Lowered by hand, a drone's full tank can arrive up to 10 mm off line at its outlet, and something has to steer it onto a PP socket below. The socket stands 15.8 mm above a flat lid, on the middle line of a strip only 26 mm wide, and is 23 mm across at its top and 23.6 mm at its foot, with an open O-ring seat 18.9 mm wide in its top that this part must close and be fixed over for good. A 15.7 mm spigot enters the socket; round it hangs a skirt, 38 mm outside and 33 mm inside, which joins it 19.8 mm above the lid and ends 3.5 mm above the lid when seated, and the tank's floor then stays 39.5 mm above the lid. Spilt chemicals must not collect; 4,000 a year.

It has to be fixed for good to a PP socket, so I mould it in PP and weld it on.

The rim is 64 mm across inside and tapers to a 40 mm guide. The skirt is 38 mm, so the rim catches it up to 13 mm off centre, more than the 10 asked. In the guide it has 1 mm a side, which brings the spigot onto the mouth's 1.2 mm bevel, and that centres it before it meets the rubber. The rim stands 36.5 mm above the lid, 3 mm under the tank's floor.

Inside, a sleeve fits over the socket and turns in across its top, leaving a 16.2 mm mouth for the spigot. That inward lip shuts the O-ring's seat, so the ring can't be pulled out when the tank is lifted. The skirt runs down between sleeve and guide and stops 2 mm above the floor, so it doesn't bottom.

Walls are 1.5 mm, as nothing but guiding loads them; only the lip, which also holds the ring back, is 2 mm, and it stays 2 mm below the place where skirt and spigot join. Two 4 mm drains in the floor let drips out. They lie 16.55 mm to either side of the middle, so they open 1.55 mm past the lid's edges.

The sleeve's bore is 0.2 mm wider than the socket, as with no play it would jam before the lip came down. A flat lip would give ultrasonic welding nothing to melt first, so it has a bead underneath, 0.5 mm high and 1 mm wide. The bead runs on a 21 mm circle, along the middle of the socket's 2 mm wide top, and stays 0.5 mm clear of the O-ring's seat. Until it melts, it holds the floor 0.5 mm off the lid, so the welding pressure goes into the bead.

The model, in build123d:

```python
"""Tank funnel. Leads the valve's skirt over the socket, and shuts the O-ring's groove.

Heights are the drone's own: the lid's top lies at z = 56.5. x runs across the lid's strip.
"""

import math
from build123d import *

SHELL = 2
DRAFT = 1
RING_GROOVE = (18.9, 2.6)
O_RING_Z = 71
VALVE_D = 38
FUNNEL_D, FUNNEL_GUIDE, FUNNEL_FROM, FUNNEL_TOP, FUNNEL_WALL = 64, VALVE_D + 2, 74, 93, 1.5
BATTERY_Z = 47.5
MANIFOLD_H = 7
SOCKET_BORE = 16
SOCKET_D = 23
SLEEVE_PLAY = 0.2  # of the sleeve's bore on the socket
BEAD_D, BEAD_W, BEAD_H = 21, 1, 0.5  # under the lip, for ultrasonic welding
LOW = (Align.CENTER, Align.CENTER, Align.MIN)


def tan(degrees):
    return math.tan(math.radians(degrees))


def both(points):
    """Points of the right side and their twins on the left."""
    return [(side * x, *rest) for x, *rest in points for side in (1, -1)]


def outline(points, radius=0):
    """A flat face through points (x, y) or (x, y, corner radius)."""
    if sum(a[0] * b[1] - a[1] * b[0] for a, b in zip(points, [*points[1:], points[0]])) < 0:
        points = points[::-1]
    with BuildSketch() as flat:
        Polygon(*(p[:2] for p in points), align=None)
        for x, y, *own in points:
            if corner := own[0] if own else radius:
                fillet(flat.vertices().sort_by_distance((x, y, 0))[0], corner)
    return flat.sketch


def turned(profile):
    """A body of revolution about z from (radius, z) points."""
    with BuildPart() as body:
        revolve(Plane.XZ * outline(profile), Axis.Z)
    return body.part


MANIFOLD_TOP, SOCKET_TOP = BATTERY_Z + MANIFOLD_H, O_RING_Z + RING_GROOVE[1] / 2

t, foot, boss, guide, mouth = FUNNEL_WALL, MANIFOLD_TOP + SHELL, (SOCKET_D + SLEEVE_PLAY) / 2, FUNNEL_GUIDE / 2, SOCKET_BORE / 2 + 0.1
lean = (SOCKET_TOP - foot) * tan(DRAFT)
bead = [((BEAD_D - BEAD_W) / 2, SOCKET_TOP), (BEAD_D / 2, SOCKET_TOP - BEAD_H), ((BEAD_D + BEAD_W) / 2, SOCKET_TOP)]  # drawn unmelted
with BuildPart() as funnel:
    add(turned([(mouth, SOCKET_TOP), *bead, (boss, SOCKET_TOP), (boss + lean, foot), (guide + t - lean, foot), (guide + t, FUNNEL_FROM - 0.5), (FUNNEL_D / 2 + 1.8, FUNNEL_TOP),
                (FUNNEL_D / 2, FUNNEL_TOP), (guide, FUNNEL_FROM), (guide - lean, foot + t), (boss + t + lean, foot + t), (boss + t, SOCKET_TOP + SHELL),
                (mouth + 1.2, SOCKET_TOP + SHELL), (mouth, SOCKET_TOP + 0.8)]))
    with Locations(*both([((boss + t + guide) / 2, 0, foot)])):  # drains
        Cylinder(2, t, align=LOW, mode=Mode.SUBTRACT)

result = funnel.part
```
